A foam canopy on a camera aircraft needs one piece under its flat underside that hooks its front edge beneath the nose and also carries a second camera. Measured aft from the canopy's front edge on the centreline, a camera well 66 mm wide runs from 42 to 89 mm, and behind it the canopy's hollow widens to 116 mm; ahead of the edge there is a space about 70 mm wide under the nose, its roof level with the underside; its side walls run on to 47 mm aft of the edge. The camera has a 1/4 inch screw or is tied with a 16 mm strap, and at 150 g pulls 6 N in a 4 g turn. A battery strap lies 15 mm below. Quantity: 3,000 a year.

One flat plate can do both jobs, since the hook and the camera floor lie at the same height. I use 3 mm birch plywood, cut by laser and glued to the canopy. It is stiff enough for 6 N and stays 12 mm clear of the battery strap.

The front is 64 mm wide, so that it enters the space under the nose with play on each side. It projects 12 mm past the canopy's edge on the centreline, and that projection is the hook. From 52 mm aft the plate widens to 86 mm, which gives a 10 mm glue land on each side of the well. It ends 92 mm aft, just past the well.

A 6.6 mm hole in the middle of the well passes the camera screw. Slots of 20 by 3 mm on both sides of it, 32 mm apart, take the strap for cameras without a thread. Corners have a 5 mm radius.

The part in build123d (millimetres):

```python
"""Camera plate. y points forward from 0 at the aircraft's nose, so the canopy's front edge
on the centreline is at y = -136. z points up from the plate's underside."""

from build123d import *

PLY = 3
STRAP_W = 16
PLATE = [(32, -124), (32, -188), (43, -188), (43, -228)]  # camera plate, whose front is the canopy's tongue
PLATE_HOLE_Y = -202  # in the middle of a well of 66 x 47 x 30, whose roof the owner cuts out for a second camera


def both_sides(half):
    """A whole outline from its right half."""
    return [*half, *((-x, y) for x, y in half[::-1])]


def outline(points, radius=0, plane=Plane.XY, grow=0):
    """A polygon with round corners, grown all round."""
    turn = sum(a[0] * b[1] - a[1] * b[0] for a, b in zip(points, [*points[1:], points[0]]))
    with BuildSketch(plane) as sketch:
        Polygon(*(points if turn > 0 else points[::-1]), align=None)
        if radius:
            fillet(sketch.vertices(), radius)
        if grow:
            offset(amount=grow, kind=Kind.INTERSECTION)
    return sketch.sketch


with BuildPart() as plate:
    with BuildSketch():
        add(outline(both_sides(PLATE), 5))
        with Locations((0, PLATE_HOLE_Y)):
            Circle(3.3, mode=Mode.SUBTRACT)  # 1/4-20 camera screw
            with GridLocations(32, 0, 2, 1):
                SlotOverall(STRAP_W + 4, PLY, rotation=90, mode=Mode.SUBTRACT)
    extrude(amount=PLY)

result = plate.part
```
